Where the gas neck of a condenser leaves its header, this part stiffens the joint and holds a support for the vehicle's gas line. The header is a 20.64 mm tube, and the neck, 15.88 mm in diameter, stands square to it. From the point where their axes cross, the support's two M6 screws lie 8 and 47 mm up the header and 34 mm out along the neck, on a face parallel to the neck and 31.7 mm in front of its axis. A fitting block fills the space within 10 mm of the neck's axis from 32 mm outward. The fitter's nut brings 8 N m into the neck, and his hand 100 N. The core is joined at 600 °C. 20,000 are needed a year.

One strip of sheet can do both jobs: hug the header and reach out to the support's face. I use 2.28 mm 3003 brazing sheet, formed in a progressive die, so its own cladding joins it to the header.

A saddle wraps 98° of the header over a length of 70 mm and spreads the neck's load along the wall. It is open on one side, so the plate is pushed on from the neck's side. The neck passes through a 16 mm hole, which lies in the saddle's curve and is drilled after forming so that it stays round.

From the saddle a web rises to a flat shelf, and the shelf ends in a flange bent by 40°, parallel to the neck. Its two 6.5 mm holes take the M6 screws. The flange's inner face stays 19 mm clear of the fitting block, room enough for nuts.

The part in CadQuery (millimetres):

```python
"""Inlet plate. About the header's axis: a saddle under the header, a web, a shelf and a sloping flange.

The header lies along x with its upper end at +x, and the front is up (+z).
x = 0 is the plate's middle, 22 mm up the header from the neck's axis.
"""

from math import cos, radians, sin, tan
import cadquery as cq

header_d = 20.637
header_r = header_d / 2
tilt = 40  # the flange and the neck point this far below the shelf's plane
plate_t, plate_w, plate_bend, plate_tip_r = 2.28, 70, 2.5, 3
plate_wrap, plate_lip = 98, 2.5
plate_top, plate_reach, plate_flange = 12, 35, 23
plate_hole, plate_holes_x, plate_hole_at = 6.5, (-14, 25), 15
inlet_plate_x = 167
inlet_x = 145
neck_hole = 16

back, setback = header_r + plate_t, (plate_bend + plate_t) * tan(radians(tilt / 2))
slope_y, slope_z = cos(radians(tilt)), sin(radians(tilt))
flange = cq.Plane(origin=(0, -plate_reach, plate_top), xDir=(1, 0, 0), normal=(0, -slope_z, slope_y))
neck_place = cq.Plane(origin=(inlet_x - inlet_plate_x, 0, 0), xDir=(1, 0, 0), normal=(0, -slope_y, -slope_z))

bend_outer = plate_bend + plate_t
bend_z = plate_top - bend_outer  # height of both bends' centres
knee_y, brow_y = -back - plate_bend, setback - plate_reach
wrap_end = radians(180 + plate_wrap)


def saddle_end(r):
    return r * cos(wrap_end), r * sin(wrap_end)


def lip_end(r):
    y, z = saddle_end(r)
    return y - plate_lip * sin(wrap_end), z + plate_lip * cos(wrap_end)


def brow_end(r):
    return brow_y - r * slope_z, bend_z + r * slope_y


def flange_end(r):
    y, z = brow_end(r)
    return y - (plate_flange - setback) * slope_y, z - (plate_flange - setback) * slope_z


plate = (
    cq.Workplane("YZ")
    # the saddle's outside, up the web and along the underside
    .moveTo(*lip_end(back))
    .lineTo(*saddle_end(back))
    .tangentArcPoint((-back, 0), relative=False)
    .lineTo(-back, bend_z)
    .tangentArcPoint((knee_y, bend_z + plate_bend), relative=False)
    .lineTo(brow_y, bend_z + plate_bend)
    .tangentArcPoint(brow_end(plate_bend), relative=False)
    .lineTo(*flange_end(plate_bend))
    # back along the top to the header
    .lineTo(*flange_end(bend_outer))
    .lineTo(*brow_end(bend_outer))
    .tangentArcPoint((brow_y, plate_top), relative=False)
    .lineTo(knee_y, plate_top)
    .tangentArcPoint((-header_r, bend_z), relative=False)
    .lineTo(-header_r, 0)
    .tangentArcPoint(saddle_end(header_r), relative=False)
    .lineTo(*lip_end(header_r))
    .close()
    .extrude(plate_w / 2, both=True)
)
plate = plate.edges(cq.selectors.ParallelDirSelector(flange.zDir)).edges("<Y").fillet(plate_tip_r)
plate = (
    plate.copyWorkplane(cq.Workplane(flange))
    .pushPoints([(x, -plate_hole_at) for x in plate_holes_x])
    .hole(plate_hole, plate_t)
)
plate = plate.cut(cq.Workplane(neck_place).circle(neck_hole / 2).extrude(header_d))

result = plate
```
